- Stores the momentum that steadies a small satellite: at least 12 mN m s at 8,000 rpm, from this part alone.
- Datum: the housing's back face, z along the shaft.
- Runs in a housing bore of Ø38, between a floor at z 5 and a cover at z 19.5.
- Shaft: ground seat Ø2.52 from z 15.5 to 18.5. A bearing preload washer, Ø4.3, bears against this part at z 15.5.
- Carries the motor's magnet ring, Ø25 outside, Ø21 inside, z 7.5 to 15.5, bonded in.
- The fixed stator, Ø20, and its bearing tube stand inside the ring up to z 15.
- 15 g at launch, then continuous running in vacuum, in a satellite that measures the Earth's magnetic field.
- Must allow balancing after assembly.
- Two a year.

Momentum in a Ø38 bore calls for dense metal far from the shaft. Brass gives it, turns easily and is non-magnetic, so it doesn't disturb the field measurement. The same shape in aluminium would store about 4 mN m s.

The rim is Ø37, 0.5 clear of the bore all round, and runs from z 6.5 to 18.5. That leaves 1.5 to the floor and 1.0 to the cover. Its bore is 25.05, for the magnet ring and a film of adhesive. The rim weighs 59 g. With the web, the inertia is 15,800 g mm², and × 838 rad/s that is 13.2 mN m s.

A web 3 thick closes the cup beyond the stator and clears its tube by 0.5. Its 2.5 bore presses onto the shaft with 0.02 interference.

Rim, magnet seat and shaft bore are turned in one chucking, so they run true to each other. The rim's solid back can be spot drilled for balance.

The model, in build123d:

```python
"""Flywheel. A heavy rim on a web; the magnet ring is bonded in the rim. The running rotor is balanced to G1 by spot drilling the rim's back before the cover goes on"""

from build123d import *

LEAD_IN = 0.3
SOLDER_PLAY = 0.05
ROTOR_D = (21, 25)
RIM_D = 37
RIM_Z = (6.5, 18.5)
WEB_Z = 15.5
HUB_BORE = 2.5


def turned(profile):
    """A solid of revolution about z from (diameter, z) corners."""
    with BuildPart() as piece:
        with BuildSketch(Plane.XZ):
            Polygon(*[(d / 2, z) for d, z in profile], align=None)
        revolve(axis=Axis.Z)
    return piece.part


RIM_BORE = ROTOR_D[1] + SOLDER_PLAY

z0, z1 = RIM_Z
c = LEAD_IN

result = turned([(RIM_BORE + 2 * c, z0), (RIM_D - 2 * c, z0), (RIM_D, z0 + c), (RIM_D, z1 - c), (RIM_D - 2 * c, z1), (HUB_BORE, z1), (HUB_BORE, WEB_Z),
               (RIM_BORE, WEB_Z), (RIM_BORE, z0 + c)])
```
